- Job: negative contact under a button cell in a bird-borne transmitter. It also presses the cell up against a rigid wire roof, and friction from that pressure is all that keeps the cell in.
- Datum: middle of the cell's seat on the board's top face; the cell slides in along +x and stops centred at x = 0.
- Cell: 5.8 mm across, 3.3 to 3.6 mm high, with a 4.2 mm negative cap facing down.
- Roof: a wire across the path at x = 0, its underside 3.72 mm above the board.
- Electrical connection: a plated 0.6 mm hole at x = -3, y = 0, through the 0.6 mm board.
- Force: at least 0.3 N on the shortest cell and no more than 2 N on the tallest, through repeated changes.
- Open to indoor air, dirt and moisture; the contact must not tarnish.
- 400 a year.

The roof leaves 0.12 mm over the tallest cell and 0.42 mm over the shortest, so the spring must work in almost no height. A disc of 0.04 mm hard stainless foil, 3.6 mm across to stay within the cap, is bowed 0.55 mm high. The cells press it by 0.17 to 0.47 mm, and 0.08 mm remains before it is flat.

As a beam on two ends, 3.9 mm apart, it has a stiffness of about 3 N/mm, which gives 0.5 to 1.4 N. Its narrow ends soften the start and it stiffens as it flattens, so the estimate is 0.4 to 1.6 N; to be tested. The bow's radius is 3.3 mm, so pressing it flat costs 0.02 / 3.32 = 0.6% strain, about 1,150 MPa, and it springs back.

The crest lies at x = 0.1, just behind the roof wire's middle, so the cell's edge is under the roof before the bow lifts it fully. The toe is free to slide. A tail narrows from 1.5 to 0.45 mm and turns down through the hole for solder. The foil is laser-cut, bowed over mandrels, then plated with gold over thin nickel.

The part in CadQuery (millimetres):

```python
"""Cell spring."""

from math import cos, radians, sin, sqrt, tan
import cadquery as cq

BOARD_T = 0.6
CELL_H = 3.6  # the tallest; the standard allows 3.3 to 3.6, and the spring presses on the whole range
HEAD_W = 5.75
DISC_D = 3.6
DISC_T = 0.04
BOW_H = 0.55
BOW_X = 0.1  # the crest lies just behind the roof wire's middle, so that the cell's edge is under the wire before the bow lifts it fully
BOW_R = 3.3  # of both curves: pressed quite flat they bear 1150 MPa, and spring back
BOW_SLOPES = (22, 26)  # up from the tail, and down to the toe, which slides on the board
TAIL_W = (0.45, 1.5)  # a tail runs from the disc toward the side where the cell enters, and down through a plated hole: width at the hole and at the disc
TAIL_BEND = 0.2
TAIL_HOLE_X = -3
TAIL_X = TAIL_HOLE_X - DISC_T  # a little outside the hole's middle, so that its bend clears the rim
TAIL_BEND_X = TAIL_X + TAIL_BEND + DISC_T / 2


def centre_line(corners, radii):
    """Straight lines between the corners, with a bend radius for each corner."""
    path = cq.Workplane("XZ").moveTo(corners[0].x, corners[0].y)
    for before, corner, after, radius in zip(corners, corners[1:], corners[2:], radii):
        way_in, way_out = (corner - before).normalized(), (after - corner).normalized()
        setback = radius * tan(way_in.getAngle(way_out) / 2)
        bend_start = corner - way_in * setback
        bend_end = corner + way_out * setback
        path = path.lineTo(bend_start.x, bend_start.y).tangentArcPoint((bend_end.x, bend_end.y), relative=False)
    return path.lineTo(corners[-1].x, corners[-1].y)


def spring_path():
    """The middle of the foil, as (x, z): up through the board, flat on its land, over the bow and down to the toe. The board's top is z = 0."""
    up, down = (radians(slope) for slope in BOW_SLOPES)
    middle, radius = DISC_T / 2, BOW_R + DISC_T / 2
    reach = radius / cos((up + down) / 2)
    apex = cq.Vector(BOW_X + reach * sin((down - up) / 2), BOW_H - BOW_R + reach * cos((down - up) / 2))
    root = cq.Vector(apex.x - (apex.y - middle) / tan(up), middle)
    toe = cq.Vector(apex.x + (apex.y - middle * cos(down)) / tan(down), middle * cos(down))
    return [cq.Vector(TAIL_X, -BOARD_T), cq.Vector(TAIL_X, middle), root, apex, toe], [TAIL_BEND + middle, radius, radius]


def spring_plan():
    """Seen from above: the x of the disc, whose rim is the toe, and one edge of the tail, from its bend to the disc."""
    (*_, toe), _ = spring_path()
    middle, (narrow, wide) = toe.x - DISC_D / 2, TAIL_W
    return middle, [(TAIL_BEND_X, narrow / 2), (middle - sqrt(DISC_D**2 - wide**2) / 2, wide / 2)]


def make_cell_spring():
    """The bow rises along the cell's way in, and presses the cell up against the roof wire. It stands on the board at both ends."""
    path = centre_line(*spring_path())
    middle, tail = spring_plan()
    edge = [(TAIL_X - DISC_T, TAIL_W[0] / 2), *tail]
    foil = (
        cq.Workplane("XY", origin=(TAIL_X, 0, -BOARD_T))
        .rect(DISC_T, HEAD_W)
        .sweep(path, transition="transformed")
    )
    outline = (
        cq.Workplane("XY")
        .polyline([(x, -y) for x, y in edge])
        .threePointArc((middle + DISC_D / 2, 0), edge[-1])
        .lineTo(*edge[1])
        .lineTo(*edge[0])
        .close()
        .extrude(CELL_H, both=True)
    )
    return foil.intersect(outline)


result = make_cell_spring()
```
